Two of these face each other in one cross bore of a small gripper, with air between them. Each pushes a jaw's tail outward. The bore is 12 H7, hard anodised and greased. Measure everything from its middle, where a 2.5 mm air hole enters.

- **Outer end:** it bears on a flat zinc face that tilts from 7° one way to 9° the other as the jaw swings. On the bore's axis the piston's tip stands 9.9 out at the start and 14.75 at the end.
- **Seal:** a 12 x 8 x 2.5 lip seal, lips toward the air. It must stay within 9.8 of the middle, where the bore is no longer closed all round.
- **Load:** 80 N at 8 bar, for two million strokes.

The air must reach the whole inner face from the first moment. Yearly need: 6,000.

Acetal slides well on a greased anodised bore and against zinc. The piston is round throughout, so it is turned from rod in one chucking.

It is 11.9 mm across, 0.1 less than the bore. The outer end is a dome of 15 mm radius, because a flat end would bear on its edge as the tail tilts. At 9° the contact moves 15 × sin 9° = 2.3 mm off the axis, still well inside the rim.

The length of 9.6 mm leaves the inner end 0.3 mm short of the middle, so the two pistons start 0.6 apart. If they drift together when vented, a pip 4 mm across and 0.3 high keeps the faces apart and lets the air in.

The seal groove is 8 mm in diameter and 3 wide, behind a 1.2 mm flange. It ends 4.5 mm from the inner end. At full stroke that is 0.3 + 4.85 + 4.5 = 9.65 mm out, inside the 9.8 limit.

The model, in FreeCAD:

```python
"""Piston. The pip lies on z = 0 and the dome points up."""

import FreeCAD as App
import Part
from FreeCAD import Vector

BORE_D = 12  # H7 over the hard anodising, on which seals and pistons run
PISTON_D = BORE_D - 0.1
PISTON_L = 9.6  # the pips stay 0.6 apart when the tails are down
PISTON_CHAMFER = 0.3
DOME_R = 15
PIP_D = 4  # keeps the chamber open to the airway
PIP_L = 0.3
FLANGE_L = 1.2
SEAL_D = 8  # groove for a 12 x 8 x 2.5 piston lip seal
SEAL_GROOVE_L = 3
SEAL_BACK = PIP_L + FLANGE_L + SEAL_GROOVE_L

radius = PISTON_D / 2
pip = Part.makeCylinder(PIP_D / 2, PIP_L)
chamfer = Part.makeCone(radius - PISTON_CHAMFER, radius, PISTON_CHAMFER, Vector(0, 0, PIP_L))
flange = Part.makeCylinder(radius, FLANGE_L - PISTON_CHAMFER, Vector(0, 0, PIP_L + PISTON_CHAMFER))
groove = Part.makeCylinder(SEAL_D / 2, SEAL_GROOVE_L, Vector(0, 0, PIP_L + FLANGE_L))
head = Part.makeCylinder(radius, PISTON_L - SEAL_BACK, Vector(0, 0, SEAL_BACK))
dome = Part.makeSphere(DOME_R, Vector(0, 0, PISTON_L - DOME_R))
piston = pip.multiFuse([chamfer, flange, groove, head.common(dome)]).removeSplitter()

result = piston
Part.show(result)
```
